Hold a glass lens on a flying floodlight, above people, so that it can't fall out and can still be changed. Heights are from the lamp's floor plate, positions from the lens axis.

The lens weighs 44 g. Its flange is 50 mm in diameter and lies from 4.6 to 7.1 mm; its dome, 46 mm across, rises through the opening. Behind the flange is a reflector collar, also 50 mm across, which stands on the floor by two feet and holds the lens against the gasket. A soft gasket 3 mm thick goes on the flange and should be squeezed to 2.4 mm.

Fixing is by M3 screws at ±17, ±25.5 mm, into the heat sink behind the floor. Four other screw heads, 5.7 mm across, come up through a window in the floor at ±17, ±17 mm and reach 2.35 mm above it. The floor is 64 × 62 mm here. Expect heat, rain and 3 g shocks. 400 a year.

Glass over people calls for a metal lip all round. Plastic could also creep beside the hot lamp, so this is 6061, turned from tube, with the ears milled and drilled afterwards.

From the floor up, the bore follows its neighbours. It is 55 mm for the first 2.6 mm, which clears the screw heads at their 26.9 mm outer radius. It is then 50.3 mm round the flange, up to 9.5 mm, where the gasket is squeezed to exactly 2.4 mm. A 1 mm lip closes in to 46.4 mm, just clear of the dome and well over the flange.

The wall round the flange is about 1 mm; at 3 g the lens pulls with only 1.3 N. The gasket pushes harder: squeezed by a fifth, with a modulus of about 2 MPa, its 290 mm² give some 115 N. That bends the lip with about 5 MPa, far below the 240 MPa at which 6061-T6 yields. The foot is 57 mm in diameter and 3.8 mm thick, with four 7 mm ears for the screws, all within the floor's outline.

The part in OpenSCAD (millimetres):

```openscad
// Lens ring.

$fn = 180;

LED_HOLES = 34;
LENS_D = 46;
LENS_FLANGE_D = 50;
LENS_RING_D = 69;
LENS_RING_H = 10.5;
LENS_RING_ROOM = [55, 2.6];
LENS_RING_FOOT = [57, 3.8];
LENS_EAR_D = 7;
LENS_EAR_FILLET = 3.2;
LENS_SCREW_Y = 25.5;
LENS_LIP = 1;
CLEAR = 3.4;  // clearance hole for a 3 mm screw
eps = 0.01;

function corners(x, y) = [[x, y], [-x, y], [-x, -y], [x, -y]];

LENS_SCREWS = corners(LED_HOLES / 2, LENS_SCREW_Y);
LENS_SEAT = LENS_RING_H - LENS_LIP;
LENS_RING_INSIDE = [
    [LENS_RING_ROOM[0] / 2, 0],
    [LENS_RING_ROOM[0] / 2, LENS_RING_ROOM[1]],
    [LENS_FLANGE_D / 2 + 0.15, LENS_RING_ROOM[1]],
    [LENS_FLANGE_D / 2 + 0.15, LENS_SEAT],
    [LENS_D / 2 + 0.2, LENS_SEAT],
    [LENS_D / 2 + 0.2, LENS_RING_H]
];
LENS_RING_OUTSIDE = [
    [LENS_FLANGE_D / 2 + 1.1, LENS_RING_H],
    [LENS_FLANGE_D / 2 + 1.4, LENS_RING_FOOT[1]],
    [LENS_RING_D / 2, LENS_RING_FOOT[1]],
    [LENS_RING_D / 2, 0]
];

// A ring with an ear for each screw.
module lens_ring_plan() {
    offset(r = -LENS_EAR_FILLET) offset(delta = LENS_EAR_FILLET) {
        circle(d = LENS_RING_FOOT[0]);
        for (p = LENS_SCREWS)
            translate(p) circle(d = LENS_EAR_D);
    }
}

module lens_ring() {
    difference() {
        intersection() {
            rotate_extrude() polygon(concat(LENS_RING_INSIDE, LENS_RING_OUTSIDE));
            translate([0, 0, -eps])
                linear_extrude(LENS_RING_H + 2 * eps) lens_ring_plan();
        }
        for (p = LENS_SCREWS)
            translate([p[0], p[1], -eps])
                cylinder(d = CLEAR, h = LENS_RING_H + 2 * eps);
    }
}

lens_ring();
```
